Inside the front wall of a two-cell battery holder, one tag at each pole joins a contact to its lead, which makes 40,000 a year. Taking the contact rivet's centre as the datum, the rivet's shank is 2.8 mm, and a 1.2 mm lead comes through the wall 4.4 mm toward the holder's middle. A plastic divider stands on the middle line, 7.3 mm from the rivet, and a moulded ledge lies 3.2 mm above it. The contact stack allows 0.3 mm for the tag, a 6 mm rivet head or a 5.5 mm spring presses on it, and it carries up to 1.7 A; the same tag should serve both poles, which are mirror images.

With 0.3 mm to spare and a solder joint to make, this is a flat stamping in C260 brass, nickel-plated. Being flat and the same about its long axis, it turns over to serve either pole.

The rivet end is 6 mm wide, as wide as the head that presses on it, and passes 0.2 mm under the ledge. Its hole is 2.9 mm. The tail narrows to 3.4 mm and has a 1.2 mm eye 4.4 mm from the rivet, in line with the lead's hole, so the wire goes straight in. The tail ends 6.1 mm from the rivet and leaves 1.2 mm to the divider.

The narrowest metal is beside the eye: 2.2 × 0.3 = 0.66 mm², or 2.6 A/mm² at 1.7 A, which won't warm it noticeably.

CAD program (build123d, mm):

```python
"""Solder tag."""

from build123d import *

STRIP_T, STRIP_W, TAG_L, TAG_W, TAG_EYE = 0.3, 6, 4.4, 3.4, 1.2
CONTACT_SHANK = 2.8


def tag_corners():
    """The solder tag's outline as (x, y, corner radius): an eye for the rivet and a tail for the lead."""
    eye, tail = STRIP_W / 2, TAG_W / 2
    half = [(-eye, eye, eye - 0.1), (eye / 2, eye, 2), (eye + 0.3, tail, 1), (TAG_L + tail, tail, tail - 0.1)]
    return [*[(x, -y, r) for x, y, r in half], *half[::-1]]


with BuildPart() as tag:
    with BuildSketch() as plan:
        Polygon(*[(x, y) for x, y, _ in tag_corners()], align=None)
        for x, y, radius in tag_corners():
            fillet(plan.vertices().sort_by_distance((x, y))[0], radius)
        Circle(CONTACT_SHANK / 2 + 0.05, mode=Mode.SUBTRACT)
        with Locations((TAG_L, 0)):
            Circle(TAG_EYE / 2, mode=Mode.SUBTRACT)
    extrude(amount=STRIP_T)

result = tag.part
```
